This is one arm of a single-stage scissor lift that carries a rider up to a cockpit.

Measure x along the arm from its middle pivot, y across it.
- Axles sit at x = -666, 0 and 666 mm, each in a pressed steel boss 22 mm across.
- Three aluminium cross tubes, 60 mm along x and 50 mm along y, are welded to its inner face. They are centred at (-540, 0), (45, 57) and (540, 0).
- Folded, the arm lies 7.6° from level, with the end at x = 666 up. The deck's flat underside is then 28 mm above that axle.
- Raised, the arm stands at 54°, with up to 3 kN upward on the axle at x = -666.
- The lift's actuator pushes the tube at (45, 57) with up to 8 kN per arm.
- The lift rides on a moving sled, so weight counts.
- Two a year.

A flat plate does the whole job: 20 mm 6061-T6, laser-cut, which welds to the cross tubes. The three boss holes are cut to 20 mm and bored to 22 mm at their true places after welding, so that distortion doesn't shift the axles; a reamer would only follow the shifted holes.

The arm is 70 mm deep over most of its length. Just before the middle, the roller's 3 kN makes 3,000 N × 621 mm × cos 54° = 1.1 kN m. On 16,333 mm³ that is 67 MPa.

Toward the ends it tapers to 40 mm. At full depth it would reach 35 mm above the upper axle and hit the deck, which is only 28 mm away; now it reaches about 22 mm.

The middle tube sits high, with its top at y = 82 mm, beyond the arm's normal edge. A hump rises to y = 89 mm there, so the tube is welded all round and the actuator's push enters through solid plate. The corners of the ends and the hump are rounded to 18 mm.

The model, in build123d:

```python
"""Left inner arm."""

import math
from build123d import *

LIFT_LOW = 826
LIFT_HIGH = 1003
SCISSOR_SPAN = 1320
SCISSOR_HALF = math.hypot(LIFT_HIGH - LIFT_LOW, SCISSOR_SPAN) / 2
SCISSOR_W = 70
SCISSOR_TIP = 40
SCISSOR_TAPER_X = 500
SCISSOR_T = 20
UPPER_TIE = Pos(45, 57)
PIVOT_BUSH_D = 18
AXLE_BOSS_D = 22


def scissor_arm(pivots, hump=()):
    with BuildPart() as arm:
        with BuildSketch() as outline:
            half = [(SCISSOR_TAPER_X, -SCISSOR_W / 2), (SCISSOR_HALF + 22, -SCISSOR_TIP / 2), (SCISSOR_HALF + 22, SCISSOR_TIP / 2), (SCISSOR_TAPER_X, SCISSOR_W / 2)]
            Polygon(*half, *hump, *[(-x, -y) for x, y in half], align=None)
            fillet([corner for corner in outline.vertices() if abs(corner.X) != SCISSOR_TAPER_X], 18)
        extrude(amount=SCISSOR_T)
        with Locations(*[(x, 0) for x in (-SCISSOR_HALF, *pivots)]):
            Hole(AXLE_BOSS_D / 2)
        if 0 not in pivots:
            Hole(PIVOT_BUSH_D / 2)
    return arm.part


x, y, _ = UPPER_TIE.position

result = scissor_arm([0, SCISSOR_HALF], [(x + 90, SCISSOR_W / 2), (x + 38, y + 32), (x - 38, y + 32), (x - 90, SCISSOR_W / 2)])
```
